Two ball bearings, 12 × 24 × 6 mm, carry a small bevel-gear shaft in a robot's wrist. One screw at the shaft's end clamps pulley and inner rings against a shoulder, with about 2 kN, and something must carry that force from one inner ring to the other. The rings' facing sides are 18 mm apart on a journal of 12.01 mm, and each ring is 15.8 mm across. The housing round them has a bore of 20 mm and stands still, while the shaft turns at up to 3,000 rpm. The space is dry. One goes into each robot, 300 a year.

Only the inner rings may be clamped, so the part is a plain sleeve that turns with the shaft. It is made from bright C45 bar, drilled and faced to 18 mm; the two end faces must be parallel, or they would tilt the rings.

The outside is 15 mm. That stays within the 15.8 mm ring, so it cannot rub on a bearing's seal, and leaves 2.5 mm to the housing. The bore is 12.2 mm, which slides over the journal without needing a fit, because the end faces do the work.

The wall of 1.4 mm gives a section of 60 mm². Under 2 kN it carries 33 MPa, so steel hardly shortens and the clamp stays tight. No chamfers or other features are needed.

CAD program (build123d, mm):

```python
"""Bearing spacer."""

from build123d import *

FORK_Y = 56
BEVEL_BEARING = (12, 24, 6)
BEVEL_SEAL = (15, 24, 5)
BEVEL_MOUNT = 26


def polygon(points):
    """A face through corners (x, y) or (x, y, corner radius)."""
    face = Face(Wire.make_polygon([p[:2] for p in points]))
    for x, y, *radius in points:
        if radius:
            face = face.fillet_2d(radius[0], [face.vertices().sort_by_distance((x, y, 0))[0]])
    return face if face.normal_at().Z > 0 else -face


def turned(profile, plane=Plane.XY, mode=Mode.ADD):
    """Revolves a profile of (radius, height) about the plane's normal."""
    return revolve(plane * (Plane.XZ * polygon(profile)), Axis(plane.origin, plane.z_dir), mode=mode)


BEVEL_SEAL_Z = BEVEL_MOUNT + 1 - FORK_Y
BEVEL_BEARING_Z = BEVEL_SEAL_Z + BEVEL_SEAL[2]


def lathe_body(outside, inside=None):
    turned([*outside, *(inside or [(0, outside[0][1]), (0, outside[-1][1])])[::-1]])


SPACER_L = -BEVEL_BEARING_Z - BEVEL_BEARING[2]
SPACER = [(BEVEL_BEARING[0] / 2 + 1.5, z) for z in (0, SPACER_L)], [(BEVEL_BEARING[0] / 2 + 0.1, z) for z in (0, SPACER_L)]

with BuildPart() as spacer:
    lathe_body(*SPACER)

result = spacer.part
```
